The two halves of a small hand-closed flange clamp are joined at the back by this piece, which lets them fold open and settle by themselves on the flanges. It turns on two 4 mm pins whose centres are 12.4 mm apart when the clamp is shut. It runs in slots 2.8 mm wide whose floor lies 5.5 mm from each pin's centre. A hard turn of the nut can put 1,830 N of pull through it. The clamp lives in workshop air, and 2,000 links are used a year.

A flat strip with two holes does the job, so it is laser cut from 2.28 mm sheet and needs no bending. That leaves 0.5 mm of play in the 2.8 mm slot.

The ends are rounded about the pins at 4.8 mm radius, which stays short of the slot's floor, 5.5 mm away, as the link swings. The holes are 4.4 mm, 0.4 mm over the pins, so each half can shift a little and find its own seat. Round each hole 2.6 mm of steel remains.

The weakest section lies beside a hole: 2 × 2.6 × 2.28 mm = 11.9 mm². At 1,830 N it carries 155 MPa, which 42CrMo4 bears easily. The pin presses on the hole with 1,830 / (4 × 2.28) = 201 MPa. Zinc plating keeps rust off.

The model, in build123d:

```python
"""Link."""

from build123d import *

pin_z = 6.2
pin_d = 4
link_bore = pin_d + 0.4
link_wide, link_thick = 9.6, 2.28

with BuildPart() as link:
    with BuildSketch():
        SlotCenterToCenter(2 * pin_z, link_wide, rotation=90)
        with Locations((0, pin_z), (0, -pin_z)):
            Circle(link_bore / 2, mode=Mode.SUBTRACT)
    extrude(amount=link_thick / 2, both=True)

result = link.part
```
